Design the cap that holds a ball screw's thrust bearings in their housing. The belt drive's motor plate slides on its outer face.
- Datum: screw axis at the housing's face, x outward.
- The bearings' outer rings are 35 mm across and end 3 mm inside the face. A shim behind them is chosen so that the cap nips them by 0.03 mm. The inner ring, 22 mm across, turns.
- The housing is 46 mm wide, with M4 threads at y ±17, z ±17. Four M5 screws for the motor plate pass through at y ±13, z ±27.
- A lip seal, 20 x 26 x 4 mm, runs on the shaft's 20 mm spacer.
- The motor plate is 8 mm thick, with its edge at y 23. It must be pushed toward −y to tension the belt, by 1.5 mm either way from its middle place.
- The base's bed is 34 mm below the axis.
- The belt guard's side, a 2 mm sheet at y 26 to 28, begins at x 16 and runs outward.
- Thrust: 4.1 kN at peak, 11 kN in a crash.
- Make 300 a year.

The cap has three jobs on one axis: clamp the bearings, hold the seal and tension the belt. I mill it from C45 bar, so that spigot and seal seat are cut in one set-up and run true to each other.

A 3 mm spigot, 34.95 mm across, reaches the outer rings. The 26 mm seal seat opens its middle, so it never touches the turning inner ring. In a crash the four M4 screws take 11 / 4 = 2.75 kN each, even without help from the motor plate's screws. They are countersunk, because the motor plate slides over them on the 6 mm flange.

For tension, the flange runs out to y 33 and carries a lug, 7 mm thick, with an M5 thread. Its axis is at x 10, the middle of the motor plate's edge, so a jack screw pushes the plate straight. The lug stands 9 mm high and ends at x 15, which leaves 1 mm to the belt guard; at 10 mm it would end at x 16, where the guard begins, with no gap between them. The flange is 66 mm high and clears the bed by 1 mm.

CAD program (FreeCAD, mm):

```python
"""Bearing cap."""

import FreeCAD as App
import Part
from FreeCAD import Vector

SCREW_D = 20
THRUST_D = 35
FIXED_W = 46
CAP_T, CAP_H, CAP_SPIGOT, CAP_PLAY = 6, 66, 3, 0.05
CAP_SCREWS = [(sy * 17, sz * 17) for sy in (-1, 1) for sz in (-1, 1)]
LUG_Y, LUG_T, LUG_H, LUG_W = 26, 7, 9, 16  # ends 1 mm short of the belt guard
SEAL_D = 26
SEAL_W = 4
MOTOR_PLATE_T = 8
PLATE_SCREWS = [(sy * 13, sz * 27) for sy in (-1, 1) for sz in (-1, 1)]
CLEARANCE = {2.5: 2.9, 3: 3.4, 4: 4.5, 5: 5.5, 6: 6.6, 10: 11}
SUNK_HEAD = 2.24
X = Vector(1, 0, 0)
Y = Vector(0, 1, 0)


# Each kind of hole is (diameter, depth, mouth), with mouth the diameter of the lead-in or countersink.
def tapped(m, depth):
    return m, depth, m + 0.6


def drilled(d, depth):
    return d, depth, d + 0.6


def countersunk(m, depth):
    return CLEARANCE[m], depth, SUNK_HEAD * m


def drill(piece, patterns):
    """Cuts hole patterns in the piece."""
    for (d, depth, mouth), way, points in patterns:
        for p in points:
            piece = piece.cut(Part.makeCylinder(d / 2, depth, Vector(*p), -way))
            piece = piece.cut(Part.makeCone(mouth / 2, d / 2, (mouth - d) / 2, Vector(*p), -way))
    return piece


BORE_LEAD = 0.5


def seat(d, depth):
    return d, depth, d + 2 * BORE_LEAD


SEAL_SEAT = SEAL_W + 1
JACK_X = CAP_T + MOTOR_PLATE_T / 2
CAP_HOLES = {
    "shaft way": (drilled(SCREW_D + 1, CAP_T + CAP_SPIGOT), -X, [(-CAP_SPIGOT, 0, 0)]),
    "seal seat": (seat(SEAL_D, SEAL_SEAT), -X, [(-CAP_SPIGOT, 0, 0)]),
    "cap screws": (countersunk(4, CAP_T), X, [(CAP_T, *p) for p in CAP_SCREWS]),
    "motor plate screws": (drilled(CLEARANCE[5], CAP_T), X, [(CAP_T, *p) for p in PLATE_SCREWS]),
    "jack screw": (tapped(5, LUG_T), Y, [(JACK_X, LUG_Y + LUG_T, 0)]),
}

spigot = THRUST_D - CAP_PLAY
cap = Part.makeBox(CAP_T, FIXED_W / 2 + LUG_Y + LUG_T, CAP_H, Vector(0, -FIXED_W / 2, -CAP_H / 2))
cap = cap.makeFillet(2, [e for e in cap.Edges if abs(e.Length - CAP_T) < 1e-6])

# lug of the jack screw that tensions the belt
lug = Part.makeBox(LUG_H, LUG_T, LUG_W, Vector(CAP_T, LUG_Y, -LUG_W / 2))
collar = Part.makeCylinder(spigot / 2, CAP_SPIGOT - BORE_LEAD, Vector(0, 0, 0), -X)
collar_lead = Part.makeCone(spigot / 2, spigot / 2 - BORE_LEAD, BORE_LEAD, Vector(BORE_LEAD - CAP_SPIGOT, 0, 0), -X)
cap = cap.multiFuse([lug, collar, collar_lead]).removeSplitter()

cap = drill(cap, CAP_HOLES.values())

result = cap.removeSplitter()
Part.show(result)
```
